Colour filters, 32 mm discs up to 2 mm thick, are to be held in a microscope's light path under the iris housing and swung aside for changing. The housing has a flat underside, 47 mm across, with an M2 thread 20.5 mm from the optical axis for a pivot screw, whose head presses up through a 5 mm spring washer, and a peg 2.4 mm in diameter and 2.5 mm long, 22 mm from the axis and, seen from above, 32 degrees anticlockwise from the thread, which must stop the holder with the filter centred. The beam is 20 mm wide at the iris. One fingertip moves the holder, hands and ethanol wipes touch it, and production is 20,000 a year.

ABS is enough for a part that carries only a glass disc, and moulding gives the seat, pivot and tab together without machining.

The ring is 3 mm high. The filter drops from above into a 32.3 mm seat 2 mm deep and lies on a ledge 1 mm thick. Swung home, the ring's top slides under the housing, which then keeps the filter in, so no clip is needed. The 29 mm opening is well clear of the 20 mm beam.

A round bite in the rim, 4 mm across, meets the peg when the filter is centred, so the user just pushes until it stops.

At the pivot, a 6.4 mm boss widens the rim around a 2.2 mm hole. A recess 0.5 mm deep underneath keeps the spring washer in place, and its drag holds the ring where it is left.

Opposite the pivot a 6 mm wide tab reaches 29 mm from the axis, about 5 mm beyond the housing, where a fingertip finds it.

The model, in CadQuery:

```python
"""Filter ring, the way up it is fitted. The z axis is the optical axis, and z = 0 lies 106.5 mm below the housing's underside."""

from math import cos, radians, sin, tan
import cadquery as cq

IRIS_Z = (106.5, 114)
FILTER_PIVOT = (20.5, 259)


def polar(r, angle):
    return r * cos(radians(angle)), r * sin(radians(angle))


FILTER_Z = (IRIS_Z[0] - 3, IRIS_Z[0])
FILTER_STOP = polar(22, 291)
FILTER_PEG = 2.4

height = FILTER_Z[1] - FILTER_Z[0]
pivot = cq.Workplane("XY", origin=(*polar(*FILTER_PIVOT), FILTER_Z[0]))

ring = (
    cq.Workplane("XZ")
    .polyline([
        (29 / 2, FILTER_Z[0]),
        (43 / 2, FILTER_Z[0]),
        (45 / 2, FILTER_Z[1]),
        (32.4 / 2, FILTER_Z[1]),
        (32.3 / 2, FILTER_Z[0] + 1),
        (29 / 2, FILTER_Z[0] + 1),
    ])
    .close()
    .revolve(360, (0, 0, 0), (0, 1, 0))
)  # takes a 32 mm filter

boss = pivot.circle(6.4 / 2).extrude(height)

tab_plane = cq.Plane(
    origin=(0, 0, FILTER_Z[1]),
    xDir=(*polar(1, FILTER_PIVOT[1] - 180), 0),
    normal=(0, 0, -1),
)
tab = (
    cq.Workplane(tab_plane)
    .center((20 + 29) / 2, 0)
    .placeSketch(cq.Sketch().rect(9, 6).vertices().fillet(2))
    .extrude(height - 1, taper=2)
)  # finger tab

stop_radius = (FILTER_PEG + 1.6) / 2
stop = cq.Workplane(
    obj=cq.Solid.makeCone(
        stop_radius,
        stop_radius + height * tan(radians(1)),
        height,
        pnt=cq.Vector(FILTER_STOP[0], FILTER_STOP[1] - 0.8, FILTER_Z[1]),
        dir=cq.Vector(0, 0, -1),
    )
)

result = (
    ring.union(boss)
    .union(tab)
    .cut(stop)
    .cut(pivot.circle(2.2 / 2).extrude(height))
    .cut(pivot.circle(5.2 / 2).extrude(0.5))
)
```
